Design the front end of a servo motor: it bolts the motor to the machine and holds the front bearing. All positions run rearward from the mounting face. The machine takes a 60 mm square flange with a 50 h7 pilot 3 mm high and four M5 screws on a 70 mm circle. The motor body, a 60 mm square with its corners cut back 10 mm to clear the M5 heads, starts at 8.2 mm with a 55 mm bore, and has four M3 threads on a 63 mm circle at 58° and every 90° on; their screws go in from the front. The bearing, 35 mm outside and 11 wide, has its front face at 6.5 mm; a retainer clamps it from behind with three M2.5 screws. A seal carrier, 46.4 mm across, seats at 5 mm with a 28 mm spigot, three M2.5 screws and, inside their circle, an O-ring in its rear face. Both sets lie on a 41 mm circle. The bearing brings 264 N radially and up to 108 N forward. The joints must keep out water jets. 60,000 a year.

With bosses, pockets and a recess on both sides, this is a die casting in A380; the pilot, spigot and bearing seat are then turned.

The plate is 7.5 mm thick with a 0.7 mm pad behind it. A lip 1.5 mm thick, with a 28 mm bore, stops the bearing's outer ring and centres the carrier's spigot. The seat ends 0.25 mm short of the bearing's rear face, so the retainer presses on the ring and not on the boss.

The M3 heads sink into side-open pockets with their floor at 4.2 mm, which puts a 3 mm high head 1.2 mm below the mounting face. The two sets of M2.5 threads are turned 60° from each other and blind, so neither opens a way for water. The 4 mm spigot carries a groove 1.2 mm deep that squeezes a 1.5 mm O-ring by a fifth.

The model, in CadQuery:

```python
"""Front flange."""

import math
import cadquery as cq

FRAME = 60
FLANGE_T, FLANGE_R = 7.5, 5
MOUNT_PCD, MOUNT_D = 70, 5.5
PILOT_D, PILOT_H = 50, 3
FIT = 0.04
LEAD_IN, EDGE = 0.5, 0.3
STOCK, CAST_R = 0.3, 0.8  # die castings: stock on machined faces, radius in inside corners
DRAFT_OUT = 1.5
DRAFT_IN = 3
PITCH = {2: 0.4, 2.5: 0.45, 3: 0.5, 4: 0.7}
CLEAR = {2: 2.4, 2.5: 2.9, 3: 3.4}
RELIEF, RELIEF_R, LOBE_R = 10, 4.75, 3
SCREW_PCD, LOBE_ANGLE = 63, 32
BODY_SCREW_ANGLE = 90 - LOBE_ANGLE
HOUSING_Z = 8.2
POCKET_W, POCKET_Z = 6.6, 4.2  # open pockets for the screws in the flange's face
FRONT_BORE = 55
SPIGOT_H = 4
SPIGOT_WALL = 2.75
GROOVE_W = 2
GROOVE_DEPTH = 1.2
GROOVE_LAND = 0.9
RECESS_D, RECESS_Z = 47, 5
CARRIER_PCD, CARRIER_SCREWS = 41, 3
CARRIER_TAP = 5.5
FRONT_BEARING, FRONT_BEARING_Z = (15, 35, 11, 21.4), 6.5  # 6202: bore, outside, width, over the inner ring
FRONT_BOSS_D = 41
FRONT_LUG_W = 5.6
LIP_BORE = 28
RETAINER_TAP = 6.2
RETAINER_Z = FRONT_BEARING_Z + FRONT_BEARING[2]
BOSS_END = RETAINER_Z - 0.25  # the outer ring stands proud of the boss, so the retainer squeezes it against the lip


def tan(degrees):
    return math.tan(math.radians(degrees))


def polar(r, degrees):
    return r * math.cos(math.radians(degrees)), r * math.sin(math.radians(degrees))


def circle_of(pcd, count, first):
    return [polar(pcd / 2, first + 360 * k / count) for k in range(count)]


BODY_SCREWS = circle_of(SCREW_PCD, 4, BODY_SCREW_ANGLE)
MOUNT_HOLES = circle_of(MOUNT_PCD, 4, 45)
CARRIER_HOLES = circle_of(CARRIER_PCD, CARRIER_SCREWS, 90)
RETAINER_HOLES = circle_of(CARRIER_PCD, CARRIER_SCREWS, -90)


def turned(*points, rounds=None):
    """A round piece from half of its section, through (radius, z) points; rounds gives a radius to some of them, by index."""
    half = cq.Sketch().polygon([*points, points[0]])
    for index, radius in (rounds or {}).items():
        corner = cq.selectors.NearestToPointSelector((*points[index], 0))
        half = half.reset().vertices(corner).fillet(radius).reset()
    return cq.Workplane("XZ").placeSketch(half).revolve(360, (0, 0, 0), (0, 1, 0))


def body_outline(inset):
    """The body's outline with its relieved corners, drawn inset all round."""
    side, notch = FRAME / 2 - inset, FRAME / 2 - RELIEF - inset
    inner = cq.selectors.BoxSelector((-notch - 1, -notch - 1, -1), (notch + 1, notch + 1, 1))
    return (
        cq.Sketch()
        .rect(2 * side, 2 * notch)
        .rect(2 * notch, 2 * side)
        .clean()
        .vertices(">X or <X or >Y or <Y")
        .fillet(LOBE_R - inset)
        .reset()
        .vertices(inner)
        .fillet(RELIEF_R + inset)
        .reset()
    )


def spigot(bore, root, way):
    """The turned outline of a spigot with its O-ring groove, from its root to its tip."""
    r, floor = (bore - FIT) / 2, bore / 2 - GROOVE_DEPTH
    steps = [(r, 0), (r, GROOVE_LAND), (floor, GROOVE_LAND), (floor, GROOVE_LAND + GROOVE_W), (r, GROOVE_LAND + GROOVE_W), (r, SPIGOT_H - LEAD_IN), (r - LEAD_IN, SPIGOT_H)]
    return [(x, root + way * z) for x, z in steps]


def drill_depth(size, depth):
    return depth + 2 * PITCH[size]


def tapped(size, depth):
    """A blind tapped hole that runs from the origin toward -z and ends in the drill's point."""
    r, core, end = size / 2, (size - PITCH[size]) / 2, drill_depth(size, depth)
    return turned((0, 0), (r, 0), (r, -depth), (core, -depth), (core, -end), (0, -end - core * tan(31)))


def flange_casting():
    seat, web, front, back = FRONT_BEARING[1] / 2 - STOCK, HOUSING_Z + STOCK, -PILOT_H - STOCK, BOSS_END + STOCK
    floor, rim, rim_z = RECESS_Z - STOCK, FRONT_BORE / 2 + STOCK, HOUSING_Z + SPIGOT_H + STOCK
    inside, outside = tan(DRAFT_IN), tan(DRAFT_OUT)
    plate = cq.Sketch().rect(FRAME, FRAME).vertices().fillet(FLANGE_R).reset()
    casting = cq.Workplane("XY", origin=(0, 0, FLANGE_T)).placeSketch(plate).extrude(-FLANGE_T - STOCK, taper=DRAFT_OUT)
    casting = casting.union(
        cq.Workplane("XY", origin=(0, 0, FLANGE_T)).placeSketch(body_outline(0.1)).extrude(web - FLANGE_T, taper=DRAFT_IN)
    )
    # pilot ring, bearing boss and spigot
    pilot, hollow, boss = PILOT_D / 2 + STOCK, FRONT_BORE / 2 - SPIGOT_WALL, FRONT_BOSS_D / 2
    casting = casting.union(
        turned((0, front), (pilot, front), (pilot + PILOT_H * outside, -STOCK), (pilot + 2, -STOCK), (pilot + 2, 1), (rim + 1, 1), (rim + 1, web), (rim + SPIGOT_H * outside, web), (rim, rim_z),
               (hollow, rim_z), (hollow - SPIGOT_H * inside, web), (boss + (back - web) * outside, web), (boss, back), (0, back), rounds=dict.fromkeys((2, 7, 10, 11), CAST_R))
    )
    # lugs round the screws of carrier and retainer
    lugs = (
        cq.Sketch()
        .parray(CARRIER_PCD / 2 + 1.5, 90, 360, 2 * CARRIER_SCREWS)
        .rect(FRONT_LUG_W + 2, FRONT_LUG_W + 0.6)
        .reset()
        .vertices()
        .fillet(1)
        .reset()
    )
    casting = casting.union(cq.Workplane("XY", origin=(0, 0, web)).placeSketch(lugs).extrude(back - web, taper=DRAFT_IN))
    # cored recess and bearing seat, with the lip between them
    mouth, lip, shoulder = RECESS_D / 2 - STOCK, LIP_BORE / 2 - STOCK, FRONT_BEARING_Z + STOCK
    casting = casting.cut(
        turned((0, front), (mouth, front), (mouth - (floor - front) * inside, floor), (lip - (shoulder - floor) * inside, floor), (lip, shoulder), (seat - (back - shoulder) * inside, shoulder),
               (seat, back), (0, back), rounds={2: CAST_R, 5: CAST_R})
    )
    # pockets for the screw heads, open to the sides
    x, y = BODY_SCREWS[0]
    pocket = (
        cq.Workplane("XY", origin=(0, 0, POCKET_Z))
        .pushPoints([(x, y + POCKET_W / 2)])
        .slot2D(2 * POCKET_W - 0.4, POCKET_W - 0.4, 90)
        .extrude(-POCKET_Z - 1, taper=-DRAFT_IN)
    )
    for k in range(4):
        casting = casting.cut(pocket.rotate((0, 0, 0), (0, 0, 1), 90 * k))
    return casting


seat, recess, pilot, lip = FRONT_BEARING[1] / 2, RECESS_D / 2, PILOT_D / 2, LIP_BORE / 2
front = [(FRAME, 0), (pilot, 0), (pilot, EDGE - PILOT_H), (pilot - EDGE, -PILOT_H), (recess + EDGE, -PILOT_H), (recess, EDGE - PILOT_H), (recess, RECESS_Z)]
bore = [(lip + EDGE, RECESS_Z), (lip, RECESS_Z + EDGE), (lip, FRONT_BEARING_Z), (seat, FRONT_BEARING_Z), (seat, BOSS_END - LEAD_IN), (seat + LEAD_IN, BOSS_END), (FRAME, BOSS_END)]
land = FRONT_BORE / 2 - SPIGOT_WALL
flange = (
    flange_casting()
    .cut(turned((FRAME, -10), *front, *bore, (FRAME, RETAINER_Z + 5), (0, RETAINER_Z + 5), (0, -10)))
    .cut(turned((FRAME, HOUSING_Z), *spigot(FRONT_BORE, HOUSING_Z, 1), (land + 1.5, HOUSING_Z + SPIGOT_H), (land + 1.5, RETAINER_Z), (FRAME, RETAINER_Z)))
)
for holes, d in ((MOUNT_HOLES, MOUNT_D), (BODY_SCREWS, CLEAR[3])):
    flange = flange.cut(cq.Workplane("XY", origin=(0, 0, -10)).pushPoints(holes).circle(d / 2).extrude(RETAINER_Z + 20))
# both sets of threads are blind, so no screw passes the seals
carrier_thread = tapped(2.5, CARRIER_TAP).rotate((0, 0, 0), (1, 0, 0), 180)
for x, y in CARRIER_HOLES:
    flange = flange.cut(carrier_thread.translate((x, y, RECESS_Z)))
retainer_thread = tapped(2.5, RETAINER_TAP)
for x, y in RETAINER_HOLES:
    flange = flange.cut(retainer_thread.translate((x, y, BOSS_END)))

result = flange
```
